This hub belongs to an indoor robot's wheel that also travels sideways: nine free rollers form its 80 mm rolling circle, each 34 mm long, 14 mm thick in the middle and 9.8 mm at the ends, on a 34.6 mm long tube and a 3 x 45 mm pin. Each roller's middle lies 33 mm from the axle, and its pin is skewed 45 degrees, the outer end leaning counter-clockwise as seen from outside. Measured from the wheel's middle plane, a hexagonal coupling 12 mm across flats ends 6.5 mm outboard and runs 24 mm inboard from there, with an M4 thread in its outer end, and the robot's wall stands 23 mm inboard; the hub bears up to 65 N and 1.1 N m on kitchen tile, and two are needed a year.

Nine skewed pins between two rims would need a mould with many slides, so for two hubs I print PA12 and ream only the pin holes, to 2.96 mm for a press fit.

A drum 47 mm across with a 2 mm wall joins two toothed rims, 6 mm thick. Each tooth leans out beside a roller and holds 4.8 mm of its pin. The teeth end just under 1 mm inside the 40 mm rolling radius, so only rollers touch the floor. The pockets are 35.4 mm long, which leaves the tube 0.8 mm of play, and 13 mm across, which clears the roller ends by 1.6 mm.

The torque enters through a hexagonal socket 12.4 mm across flats and 14.5 mm deep, in a 20 mm boss. A 3.5 mm web closes the socket's outer end and takes the M4 screw's pull; six forked ribs stiffen it from outside. The whole hub is 36 mm wide, so 5 mm stays free toward the wall.

CAD program (build123d, mm):

```python
"""Wheel hub left."""

from functools import cache
from build123d import *

CUT = Mode.SUBTRACT
FAR = 200  # reach of a cut that runs right through
SIDES = (1, -1)
CLEAR = {2: 2.4, 2.2: 2.5, 2.5: 2.9, 2.9: 3.3, 3: 3.4, 3.5: 4, 4: 4.5, 5: 5.5}  # clearance hole of each screw
WHEEL_D = 80
WHEEL_W = 36
ROLLERS, ROLLER_SKEW, ROLLER_D, ROLLER_END_D, ROLLER_L = 9, 45, 14, 9.8, 34
ROLLER_R = (WHEEL_D - ROLLER_D) / 2  # circle of the rollers' middles
ROLLER_PIN_L = 45
ROLLER_PIN_PRESS = 2.96
CORE_L = ROLLER_L + 0.6
CORE_PLAY = 0.8
DRUM_D, RIM_D, RIM_T, DISH_D, SPOKES = 47, 58, 4, 43, 6
WEB_Z, WEB_T = 6.5, 3.5  # the wheel's web, from its middle plane
COUPLING_AF = 12


def rounds(axis, spots, d, span, mode=Mode.ADD):
    """Bosses or holes along "x", "y" or "z" over span, at spots given by the other two coordinates."""
    mid = sum(span) / 2
    at, turn = {"x": (lambda u, v: (mid, u, v), (0, 90, 0)), "y": (lambda u, v: (u, mid, v), (90, 0, 0)), "z": (lambda u, v: (u, v, mid), (0, 0, 0))}[axis]
    with Locations(*[at(u, v) for u, v in spots]):
        Cylinder(d / 2, abs(span[1] - span[0]), rotation=turn, mode=mode)


def both(size):
    return -size / 2, size / 2


def outline(points, plane=Plane.XY, r=0):
    """A polygon as a sketch, with its corners rounded by r."""
    with BuildSketch(plane, mode=Mode.PRIVATE) as shape:
        with BuildLine():
            Polyline(*points, close=True)
        make_face()
        if r:
            fillet(shape.vertices(), r)
    return shape.sketch


def roller_places(hand):
    """Each roller's middle in the wheel, with z along its pin; the first one lies on the floor."""
    return [Rot(0, 0, 90 + 360 * k / ROLLERS) * Pos(ROLLER_R, 0, 0) * Rot(hand * ROLLER_SKEW, 0, 0) for k in range(ROLLERS)]


def wheel_hub(hand):
    """A drum with two toothed rims that carry the roller pins; z points out of the robot."""
    half, reach = WHEEL_W / 2, 15.5  # reach: how far a tooth stands to the side of its roller's middle
    with BuildPart() as hub:
        rounds("z", [(0, 0)], DRUM_D, both(WHEEL_W))
        for side in SIDES:
            way = -side * hand
            with BuildSketch(Plane.XY.offset(side * half)):
                Circle(RIM_D / 2)
                tooth = outline([(22, way * -1), (RIM_D / 2, way * 1), (ROLLER_R + 3.6, way * (reach - 1)), (ROLLER_R - 0.5, way * (reach + 5.5)), (20, way * (reach - 1))], r=2.6)
                with PolarLocations(0, ROLLERS, 90):
                    add(tooth)
            extrude(amount=-side * (RIM_T + 2))
        with Locations(*roller_places(hand)):
            Cylinder(ROLLER_END_D / 2 + 1.6, CORE_L + CORE_PLAY, mode=CUT)  # room for the rollers
            Cylinder(ROLLER_PIN_PRESS / 2, 2 * ROLLER_PIN_L, mode=CUT)
        rounds("z", [(0, 0)], DISH_D, (WEB_Z + WEB_T, half), CUT)
        rounds("z", [(0, 0)], DISH_D, (-half, WEB_Z), CUT)
        rounds("z", [(0, 0)], COUPLING_AF + 8, (-half + 10, WEB_Z))
        with BuildSketch(Plane.XY.offset(WEB_Z + WEB_T)):  # six forked spokes
            Circle(6.5)
            with PolarLocations(5.5, SPOKES):
                for fork in SIDES:
                    Rectangle(DISH_D / 2 - 4.6, 1.6, rotation=fork * 17, align=(Align.MIN, Align.CENTER))
            Circle(4.3, mode=CUT)
        extrude(amount=half - WEB_Z - WEB_T - 1.5)
        with BuildSketch(Plane.XY.offset(WEB_Z)):
            RegularPolygon(COUPLING_AF / 2 + 0.2, 6, major_radius=False)
        extrude(amount=-WHEEL_W, mode=CUT)
        rounds("z", [(0, 0)], CLEAR[4], both(FAR), CUT)
    return hub.part


@cache
def make_wheel_hub_left():
    return wheel_hub(-1)


result = make_wheel_hub_left()
```
